- Fixed half of the shoulder's end stop in a robot arm.
- Datum: shoulder axis and the near face of the reducer's flange.
- Sits on that flange, Ø190, round a Ø160 pilot. M8 screws every 22.5° on Ø175 hold the reducer and may pass through the part; two Ø8 dowels stand on the same circle, 11.25° either side of its middle.
- Reaches into a groove in the swinging arm: radii 79 to 102, mouth 25 mm from the flange, floor at 78 mm.
- Elastic pads in the groove have radial faces 166° apart. The arm must swing 104° between contacts.
- Load: 16 kN along the circle in service; about 43 kN in a full-speed hit, shared over the pad's depth.
- 200 a year.

The pad faces are 166° apart and the arm swings 104°, so the tooth is 62° wide. Its flanks are radial and lie flat on the pads. It stands 77 mm high, 1 mm short of the groove's floor.

A 43 kN hit acts about 37 mm above the foot, square to a flank that stands 31° off the tooth's middle. So 37 kN bends the tooth along its 90 mm, and 22 kN bends it outward, across its 14.5 mm. At the inner corner of the struck flank the curved root, less its screw holes, has section moduli of about 20,000 and 2,600 mm³, and the two stresses add up: 68 + 315, or about 380 MPa. Quenched and tempered 42CrMo4 yields at about 650 MPa in bar of this size, 1.7 times as much, and at 200 a year the part is milled from bar.

The 15 mm foot spreads 51° each way, so screws 45° from the middle resist tipping. Three more pass down through the tooth, with their heads in notches 8 mm deep, flush with the top. The two dowels take the sideways load that friction under the five screws doesn't. The inner radius of 80.5 mm clears the pilot by 0.5 mm.

CAD program (CadQuery, mm):

```python
"""Stop dog."""

import math
import cadquery as cq


def polar(radius, angle):
    return radius * math.cos(math.radians(angle)), radius * math.sin(math.radians(angle))


CLEAR = 9  # for M8
DRILL_POINT = 140
CASE_BOLTS_D = 175
CASE_SCREWS = 16
CASE_PITCH = 360 / CASE_SCREWS
DOG_R, DOG_SPREAD, DOG_TOOTH, DOG_FOOT, DOG_HEIGHT = (80.5, 95), 51, 31, 15, 77  # the shoulder's stop, under five screws of its reducer; half angles of its foot and tooth
DOG_NOTCH = (14, 8)
DOG_DOWEL = 8
DOWEL_DEPTH = 15


def sector(radii, half_angle, height):
    """Part of a ring, to both sides of the x axis."""
    inner, outer = radii
    return (
        cq.Workplane("XY")
        .moveTo(*polar(outer, -half_angle))
        .threePointArc((outer, 0), polar(outer, half_angle))
        .lineTo(*polar(inner, half_angle))
        .threePointArc((inner, 0), polar(inner, -half_angle))
        .close()
        .extrude(height)
    )


DOG_SEAT = DOG_HEIGHT - DOG_NOTCH[1]

# It lies round the reducer's pilot.
dog_foot = sector(DOG_R, DOG_SPREAD, DOG_FOOT).edges("|Z").fillet(2)

# Its flanks are radial, so that each lies flat on its pad.
dog_tooth = sector(DOG_R, DOG_TOOTH, DOG_HEIGHT)

dog = dog_foot.union(dog_tooth)

# Notches for the heads of the tooth's screws
dog = (
    dog.copyWorkplane(cq.Workplane("XY", origin=(0, 0, DOG_SEAT)))
    .polarArray(sum(DOG_R) / 2, -CASE_PITCH, 2 * CASE_PITCH, 3)
    .rect(DOG_R[1] - DOG_R[0] + 10, DOG_NOTCH[0])
    .cutBlind(DOG_NOTCH[1])
)

# Screw holes through the foot and the tooth
dog = (
    dog.copyWorkplane(cq.Workplane("XY"))
    .polarArray(CASE_BOLTS_D / 2, -2 * CASE_PITCH, 4 * CASE_PITCH, 5)
    .circle(CLEAR / 2)
    .cutBlind(DOG_HEIGHT)
)

# Reamed dowel holes from below, each with its drill's point
core_r = (DOG_DOWEL - 0.2) / 2
drilled = DOWEL_DEPTH + 1
dowel_hole = (
    cq.Workplane("XZ")
    .polyline([
        (0, 0),
        (DOG_DOWEL / 2, 0),
        (DOG_DOWEL / 2, DOWEL_DEPTH),
        (core_r, DOWEL_DEPTH),
        (core_r, drilled),
        (0, drilled + core_r / math.tan(math.radians(DRILL_POINT / 2))),
    ])
    .close()
    .revolve(360, (0, 0), (0, 1))
)
for side in (-1, 1):
    x, y = polar(CASE_BOLTS_D / 2, side * CASE_PITCH / 2)
    dog = dog.cut(dowel_hole.translate((x, y, 0)))

result = dog
```
